Keep water out of a robot's electronics bay, to IP67, where a flat lid closes on the hull's flat rim. Metal bosses hold the lid 4 mm above the rim. In mm, x rearward and y from the centre line:

- The rim's opening runs from x = -388 to 374 and y = ±186. A removable bar, 36 wide, crosses it at x = -10.
- Bosses 16 across stand at x = -409, -10 and 394, y = ±122. The lid has a screw hole over each.
- The bar's own screws, heads 10.5 across, are at (-10, ±177).
- Further bosses, 16 across, at x = -428, -10 and 408, y = ±214.
- The lid comes off for service and must seal again.
- One per robot, 200 a year.

The bosses set the gap, so the gasket only has to be thicker than it. Closed-cell foam of 6 mm is squeezed to 4 mm, a third of its height. That takes up waviness in lid and rim, and the foam springs back when the lid comes off.

It is one piece, 837 × 408 mm, laser-cut from sheet, so there are no joints to leak and no cutting die to pay for. It ends at y = ±204, just inside the outer bosses, which keeps their screw holes outside the seal.

The lid's holes over the middle bosses would open straight into the bay. So a strip runs across on the bar and surrounds them. All six inner bosses pass through 16.5 mm holes, with foam all round. Two 12 mm holes clear the heads of the bar's screws. The openings stand back 1 mm from the rim's edge and end flush with the bar's. Foam reaches over the bay only in the four corners beside the bar, which are rounded to 10 mm: by up to 3.5 mm, which does no harm.

CAD program (CadQuery, mm):

```python
"""Deck gasket."""

import cadquery as cq

RIM_Z = 447
RIM_T = 4
HATCH, HATCH_HALF = (-388, 374), 186
RIM_BAR_W = 36
RIM_BAR_SCREW = 177
DECK_Z = 458
DECK_T = 3
GASKET_T, GASKET_X, GASKET_HALF = 6, (-426, 411), 204
DECK_GAP = DECK_Z - DECK_T - RIM_Z - RIM_T
DECK_BOSS = (6, 11, 16, DECK_GAP, 12, 13)  # thread and its depth; head and shank, each across and long
RAIL_Y = 122
RAIL_SCREWS = (-409, -10, 394)

RAIL_FEET = [(x, y) for x in RAIL_SCREWS for y in (-RAIL_Y, RAIL_Y)]
RIM_BAR_X = RAIL_SCREWS[1]
RIM_BAR_SCREWS = [(RIM_BAR_X, k * RIM_BAR_SCREW) for k in (-1, 1)]


def rounded_panel(x0, x1, half):
    return (
        cq.Workplane("XY")
        .center((x0 + x1) / 2, 0)
        .rect(x1 - x0, 2 * half)
        .extrude(GASKET_T)
        .edges("|Z")
        .fillet(10)
    )


gasket = rounded_panel(*GASKET_X, GASKET_HALF)
for x0, x1 in ((HATCH[0] - 1, RIM_BAR_X - RIM_BAR_W / 2), (RIM_BAR_X + RIM_BAR_W / 2, HATCH[1] + 1)):
    gasket = gasket.cut(rounded_panel(x0, x1, HATCH_HALF + 1))

gasket = (
    gasket.faces(">Z")
    .workplane(origin=(0, 0, 0))
    .pushPoints(RAIL_FEET)
    .hole(DECK_BOSS[2] + 0.5)
    .pushPoints(RIM_BAR_SCREWS)
    .hole(12)
)

result = gasket
```
